A robot's elbow housing is open at its back, where a motor and gears go in. Design the lid.

- The opening's flat rim lies 128 mm from the elbow axis and faces backward and up, 50° from vertical. It is rounded, about 200 mm long and 210 mm wide.
- A gasket, 0.8 mm thick when squeezed, lies on the rim.
- Cables loop up to 25 mm above the rim, 30 mm or more to the left of its middle.
- When the elbow folds, the lid swings through a trough in the upper arm. The trough is 216 mm wide and its floor is 226 mm from the elbow axis; bevels 54 mm high narrow the floor to 88 mm.
- Two grease hoses end here, each in an M12 x 1.5 bulkhead with a 17 mm head, 3 mm high. The heads must not catch on anything.
- Weld spatter, 1 m of water, halls at 45 °C.
- Needed: 200 a year.

The trough decides the form. A flat-topped box would hit its bevels, so the lid is a rounded cap, about 50 mm high at its crown, that carries on the housing's own curves. The cables' 25 mm fit under it, to the left of the bulkheads' bosses, which hang down to 20 mm above the rim.

Such a double curve suits sand casting: one pattern, no press tools. A356 aluminium stands spatter, and the wall, 4.5 mm at the sides and about 3.5 mm over the crown, is enough for a lid that carries no load. The crown is close to the least that a sand mould fills. Tumbling takes off the sharp edges before painting.

Six M5 screws hold it, in pairs either side of the middle. Their heads sit 7 mm above the rim, in notches 14.3 mm wide that open outward, so that they hardly leave the curve and a driver still reaches them. Only the upper pair's outer edges stand out noticeably, by about 3 mm, well clear of the trough.

Both bulkheads screw into bosses side by side. Their seats lie 32 mm above the rim, sunk below the skin in 22 mm counterbores, so the heads pass the trough freely.

The model, in FreeCAD:

```python
"""Elbow rear cover, drawn with the housing's rim flat at z = 0 and z pointing out of the opening.

x runs up the rim and y to the left. The origin is straight out from the elbow axis, in the middle of the rim's width.
"""

import math
import FreeCAD as App
import Part
from FreeCAD import Vector

DRAFT = math.tan(math.radians(1.2))


def slot(a, b, width, z):
    """The outline of a slot at height z, with its end centres at a and b."""
    a, b = Vector(a.x, a.y, z), Vector(b.x, b.y, z)
    along = (b - a).normalize() * (width / 2)
    left = Vector(-along.y, along.x, 0)
    return Part.Wire([
        Part.Arc(a + left, a - along, a - left).toShape(),
        Part.LineSegment(a - left, b - left).toShape(),
        Part.Arc(b - left, b + along, b + left).toShape(),
        Part.LineSegment(b + left, a + left).toShape()])


def eased(rows, count):
    """Rows at even steps, on curves that pass through the given ones and never overshoot them."""
    steps = [math.hypot(b[0] - a[0], max(abs(v - u) for u, v in zip(a[1:5], b[1:5]))) for a, b in zip(rows, rows[1:])]
    rates = [[(v - u) / h for u, v in zip(a, b)] for a, b, h in zip(rows, rows[1:], steps)]
    slopes = [rates[0], *([2 * p * q / (p + q) if p * q > 0 else 0 for p, q in zip(a, b)] for a, b in zip(rates, rates[1:])), rates[-1]]
    out = []
    for i in range(count):
        s, k = i * sum(steps) / (count - 1), 0
        while k < len(steps) - 1 and s > steps[k]:
            s, k = s - steps[k], k + 1
        t, h = s / steps[k], steps[k]
        out.append([(1 + 2 * t) * (1 - t) ** 2 * a + t * (1 - t) ** 2 * h * p + t * t * (3 - 2 * t) * b + t * t * (t - 1) * h * q
                    for a, b, p, q in zip(rows[k], rows[k + 1], slopes[k], slopes[k + 1])])
    return out


def spline_poles(points, start, end):
    """Poles of the cubic spline through points at parameters 0, 1, 2..., with the given end derivatives."""
    last = len(points) - 1
    rates = [start, *((points[i + 1] - points[i - 1]) * 0.5 for i in range(1, last)), end]
    for _ in range(40):
        for i in range(1, last):
            rates[i] = ((points[i + 1] - points[i - 1]) * 3 - rates[i - 1] - rates[i + 1]) * 0.25
    inner = [(points[i] + rates[i] * (1 / 3)) * 2 - (points[i + 1] - rates[i + 1] * (1 / 3)) for i in range(1, last)]
    return [points[0], points[0] + start * (1 / 3), *inner, points[-1] - end * (1 / 3), points[-1]]


def oval(x, u0, u1, half, fullness):
    """A section across x from z = u0 to u1, reaching `half` to each side of the parting y = 0. Fullness 2 is an ellipse, 4 nearly square."""
    middle, reach, edges = (u0 + u1) / 2, (u1 - u0) / 2, []
    lean = min(1.5 * DRAFT * half, 0.6 * reach)
    turns = [k * math.pi / 200 for k in range(201)]
    rise = [abs(math.sin(t)) ** (2 / fullness) if 0 < k < 200 else 0 for k, t in enumerate(turns)]
    for side in (1, -1):
        fine = [Vector(x, side * half * r, middle + (reach - lean * r) * math.copysign(abs(math.cos(t)) ** (2 / fullness), math.cos(t)))
                for t, r in zip(turns, rise)]
        run = [0]
        for a, b in zip(fine, fine[1:]):
            run.append(run[-1] + (b - a).Length)
        points = [fine[0]]
        for k in range(1, 12):
            s = run[-1] * k / 12
            i = sum(r <= s for r in run) - 1
            points.append(fine[i] + (fine[i + 1] - fine[i]) * ((s - run[i]) / (run[i + 1] - run[i])))
        points.append(fine[-1])
        ways = [Vector(0, way * side * half, -lean).normalize() * (run[-1] / 12) for way in (1, -1)]
        poles = spline_poles(points, *ways)
        curve = Part.BSplineCurve()
        curve.buildFromPolesMultsKnots(poles if side > 0 else poles[::-1], [4] + [1] * 11 + [4], [float(k) for k in range(13)], False, 3)
        edges.append(curve.toShape())
    return Part.Wire(edges)


GASKET_GAP = 0.8
PLUG_THREAD = 12  # of the grease bulkheads
PLUG_LENGTH = 12
PLUG_BOSS = 32
ELBOW_ROWS = [(-130, 46, 82, 70, 3.2), (-126, 26, 104, 90, 3.2), (-115, -4, 134, 102, 3.2), (-92, -36, 166, 106, 3.2), (-55, -60, 190, 107, 3.2),
              (-5, -66, 200, 107, 3.2),
              (50, -62, 202, 105, 3.1), (95, -42, 201, 99, 2.8), (125, -6, 199, 90, 2.5), (150, 26, 197, 81, 2.2), (170, 46, 194, 74, 2)]
REAR_TILT, REAR_DISTANCE = 50, 128
REAR_SEAM = (App.Placement(Vector(0, 0, 0), App.Rotation(Vector(0, 1, 0), -REAR_TILT))
             * App.Placement(Vector(0, 0, REAR_DISTANCE), App.Rotation()))
REAR_NOTCHES = ((132, 52, 35), (132, -52, -35), (60, 95, 90), (60, -95, -90), (-24, 52, 170), (-24, -52, 190))  # u, v, direction
GRIP, NOTCH, BOSS = 7, 14.287, 21
SCREW_CLEARANCE = 5.5
REAR_COVER_WALL = 4.5
REAR_PLUGS = [Vector(8, -10, 32), Vector(8, -38, 32)]
PLUG_SINK, PLUG_SINK_D = 12, 22


def above(z):
    return Part.makeBox(2000, 2000, 200 - z, Vector(-1000, -1000, z))


def notch_ends():
    ends = []
    for u, v, way in REAR_NOTCHES:
        a = Vector(u, v, 0)
        out = Vector(math.cos(math.radians(way)), math.sin(math.radians(way)), 0)
        ends.append((a, a + out * (1.5 * NOTCH)))
    return ends


def plug_bosses():
    """Both bosses in one, with their seams turned to each other and so lost in the overlap."""
    first, second = [
        Part.makeCone(PLUG_BOSS / 2 - 1, PLUG_BOSS / 2, PLUG_LENGTH + 10, p - Vector(0, 0, PLUG_LENGTH)).rotated(p, Vector(0, 0, 1), turn)
        for p, turn in zip(REAR_PLUGS, (-90, 90))]
    return first.fuse(second).removeSplitter()


def elbow_form(wall=0):
    """Elbow housing and rear cover as one body, from the rounded back to the neck."""
    lean = lambda k: max(0, 1 - k / 4)
    rows = [(x + wall * lean(k), z0 + wall * (1 - lean(k) / 2), z1 - wall * (1 - lean(k) / 2), half - wall, n)
            for k, (x, z0, z1, half, n) in enumerate(ELBOW_ROWS)]
    return Part.makeLoft([oval(*row) for row in eased(rows, 24)], True, False, False, 8)


def rear_cover():
    """The cast cover in its seam's coordinates, with a lug left round each screw's notch."""
    to_seam = REAR_SEAM.inverse().toMatrix()
    skin = elbow_form().transformed(to_seam)
    room = elbow_form(REAR_COVER_WALL).transformed(to_seam)
    lugs = [Part.makeLoft([slot(a, b, BOSS, -6), slot(a, b, BOSS + 5, 90)], True, True) for a, b in notch_ends()]
    room = room.common(above(-4)).cut([*lugs, plug_bosses()])
    return skin.common(above(GASKET_GAP)).cut(room)


def finished_cover(cover):
    notches = [Part.Face(slot(a, b, NOTCH, GRIP)).extrude(Vector(0, 0, 90 - GRIP)) for a, b in notch_ends()]
    cover = cover.cut(notches)
    drills = [Part.makeCylinder(SCREW_CLEARANCE / 2, GRIP + 0.02, Vector(u, v, -0.01)) for u, v, way in REAR_NOTCHES]
    for p in REAR_PLUGS:
        drills.append(Part.makeCylinder(PLUG_THREAD / 2, PLUG_LENGTH + 1.01, p - Vector(0, 0, PLUG_LENGTH + 0.01)))
        drills.append(Part.makeCylinder(PLUG_SINK_D / 2, PLUG_SINK + 0.5, p))
    for drill in drills:
        cover = cover.cut(drill)
    return cover


result = finished_cover(rear_cover())
Part.show(result)
```
